- One of four lugs on a grab's sliding crosshead. Each pair holds the top eye of a push link.
- Datum: cylinder axis, and the crosshead's lower face.
- The crosshead offers a flat 85 mm from the axis, 145 mm high.
- The link pin is 50 mm across, 138 mm from the axis and 73 mm up. The link's eye is 48 mm wide and needs 6 mm on each side for flanges and shims.
- The link leans 13 to 30 degrees and pushes each lug with up to 98 kN at 300 bar, while both shells share the load. When one shell alone takes it, at the relief valves' 350 bar, each of its two lugs gets up to 227 kN.
- The pin's keeper needs an M10 thread 50 mm from the pin's centre, 16 degrees from upright toward the cylinder.
- A fixed collar stands 196 mm from the axis.
- 240 a year, in soil and wet.

The push is mostly upright and acts 53 mm outside the crosshead's flat, so the lug needs height at its root. It takes 141 of the 145 mm, with the pin at mid-height. The upright share, 85 kN, then bends the root by 85,000 × 53 / (25 × 141² / 6) = 54 MPa. With one shell alone at 350 bar, the upright share is 198 kN and the root bears 127 MPa, well below the 345 MPa at which S355 of this thickness yields. The sideways share presses the lug onto the crosshead.

A thickness of 25 mm gives 98,000 / (50 × 25) = 78 MPa under the pin, and 227,000 / (50 × 25) = 182 MPa when one shell takes all, which S355 bears too. The eye's radius of 48 mm leaves 23 mm of metal round the hole and 10 mm to the collar.

All four lugs have the keeper's thread, though only one of a pair uses it, so they are one part.

They are cut from S355 plate. The pin hole is reamed in line after welding, as two separate lugs would never line up well enough for a close pin.

The model, in build123d:

```python
"""Slider lug, drawn flat: x runs out from the cylinder's axis and y upward, with the crosshead's lower face at y = 704; z is the thickness."""

from math import asin, atan2, cos, degrees, hypot, radians, sin
from build123d import *

def polar(centre, radius, angle):
    return centre[0] + radius * cos(radians(angle)), centre[1] + radius * sin(radians(angle))


def bearing_of(a, b):
    return degrees(atan2(b[1] - a[1], b[0] - a[0]))


def gap_between(a, b):
    return hypot(b[0] - a[0], b[1] - a[1])


LEAD = 1  # lead-in of bores
PIN_D = 50
FLAG_SCREW = 50
LINK_EYE = (245, 330)
LINK_LENGTH, SLIDER_EYE_Y = 460, 138
LINK_LEAN = degrees(asin((LINK_EYE[0] - SLIDER_EYE_Y) / LINK_LENGTH))
SLIDER_EYE = polar(LINK_EYE, LINK_LENGTH, 90 + LINK_LEAN)
LUG_FLAT = 85
LUG_T, LUG_R, LUG_Z, LUG_FLAG_WAY = 25, 48, (706, 847), 106


def bore_inside(d, z0, z1, edge=LEAD):
    return [(d + 2 * edge, z0), (d, z0 + edge), (d, z1 - edge), (d + 2 * edge, z1)]


def contour(*nodes):
    """A closed outline, anticlockwise, over corners (x, y) and round circles (x, y, r); r below 0 is a hollow."""
    nodes = [(*n, 0)[:3] for n in nodes]
    pairs = list(zip(nodes, nodes[1:] + nodes[:1]))
    ways = [bearing_of(a, b) - degrees(asin((b[2] - a[2]) / gap_between(a, b))) for a, b in pairs]
    with BuildSketch() as sketch:
        with BuildLine():
            for (a, b), before, way in zip(pairs, ways[-1:] + ways, ways):
                if a[2]:
                    turn = (way - before) % 360 if a[2] > 0 else -((before - way) % 360)
                    ThreePointArc(*[polar(a, a[2], before + part * turn - 90) for part in (0, 0.5, 1)])
                Line(polar(a, a[2], way - 90), polar(b, b[2], way - 90))
        make_face()
    return sketch.sketch


def half_section(outside, inside=None):
    """Half the section of a turned piece, ready to revolve about z."""
    inside = inside or [(0, outside[0][1]), (0, outside[-1][1])]
    with BuildSketch(Plane.XZ) as sketch:
        with BuildLine():
            Polyline([(d / 2, z) for d, z in outside + inside[::-1]], close=True)
        make_face()
    return sketch.sketch


def bore_tool(d, depth):
    """What a bore takes out of a plate, with a lead-in at both faces."""
    with BuildPart() as tool:
        revolve(half_section(bore_inside(d, 0, depth)), Axis.Z)
    return tool.part


SLIDER_FLAG_SCREW = polar(SLIDER_EYE, FLAG_SCREW, LUG_FLAG_WAY)

with BuildPart() as part:
    extrude(contour((LUG_FLAT, LUG_Z[0]), (LUG_FLAT + 12, LUG_Z[0]), (*SLIDER_EYE, LUG_R), (LUG_FLAT + 22, LUG_Z[1]), (LUG_FLAT, LUG_Z[1])), LUG_T)
    with Locations(SLIDER_EYE):
        add(bore_tool(PIN_D, LUG_T), mode=Mode.SUBTRACT)
    with Locations(SLIDER_FLAG_SCREW):
        Hole(10 / 2)

result = part.part
```
